Two of these join a robot's tubular carrying handle to its deck, one inside each leg. Heights are from the deck; distances run aft from the axis of the handle's front bar.

- The handle's leg is a 28 mm tube that falls 8 degrees toward the deck. Its inner side lies against this part.
- Two M6 bolts cross the leg at 104.0 mm, height 24.4, and at 133.7 mm, height 20.2. They reach 17 mm past the tube.
- Two vertical M5 screws at 114 and 125 mm go into the hull, whose thread starts 5 mm under the deck's surface.
- The deck begins at 98 mm.
- Each foot bears half the handle's load at the bar, 39 mm above the deck: 200 N upward or 425 N forward.
- Rain, mud and knocks.
- 200 a year, left and right together.

A plain block does it: 22 mm wide, 50 mm long and 32 mm high, milled on its side from 6061. The M6 threads run right through its width, so one part serves left and right, and the bolts' 17 mm stays inside it.

Lifting is the harder case for the deck screws. 200 N at the bar tips the foot about its aft edge, 146 mm back, with 29 N m. The front M5 stands 32 mm from that edge and the other 21 mm, so the front one takes about 640 N, little for an M5. That is why the block runs on well behind the screws.

The vertical screws pass between the two cross bolts, with 2.9 mm of metal at the closest place. Ahead of the front bolt 5 mm remains, and 4.6 mm above it. The top corners are rounded to 6 mm for hands.

CAD program (FreeCAD, mm):

```python
"""Handle foot. z points up and y aft: the deck's surface is at z = 217, the axis of the handle's front bar at y = -408."""

import math
import FreeCAD as App
import Part
from FreeCAD import Vector


def polar(radius, angle):
    return radius * math.cos(math.radians(angle)), radius * math.sin(math.radians(angle))


CLEAR = {2: 2.4, 2.5: 2.9, 3: 3.4, 4: 4.5, 5: 5.5, 6: 6.6, 8: 9, 10: 11}  # ISO 273
RIM_Z = 212
GASKET_T = 1
DECK_T = 4
DECK_Z = RIM_Z + GASKET_T + DECK_T
HANDLE_D = 28
HANDLE_X = 148
HANDLE_Y = -408
HANDLE_Z = 256
HANDLE_SLOPE = 8
HANDLE_BOLTS = (105, 135)
FOOT_X, FOOT_Y, FOOT_SCREWS_Y = (112, HANDLE_X - HANDLE_D / 2), (-312, -262), (-294, -283)

half = (FOOT_X[1] - FOOT_X[0]) / 2
part = Part.makeBox(2 * half, FOOT_Y[1] - FOOT_Y[0], 32, Vector(-half, FOOT_Y[0], DECK_Z))

# The two top edges along X
top_edges = [
    e for e in part.Edges
    if abs(e.CenterOfMass.z - (DECK_Z + 32)) < 0.001 and abs(e.CenterOfMass.x) < 0.001
]
part = part.makeFillet(6, top_edges)

holes = []
for along in HANDLE_BOLTS:
    u, v = polar(along, -HANDLE_SLOPE)
    holes.append(Part.makeCylinder(6 / 2, 2 * half + 2, Vector(-half - 1, HANDLE_Y + u, HANDLE_Z + v), Vector(1, 0, 0)))
for y in FOOT_SCREWS_Y:
    holes.append(Part.makeCylinder(CLEAR[5] / 2, 32 + 2, Vector(0, y, DECK_Z - 1)))

result = part.cut(holes)
Part.show(result)
```
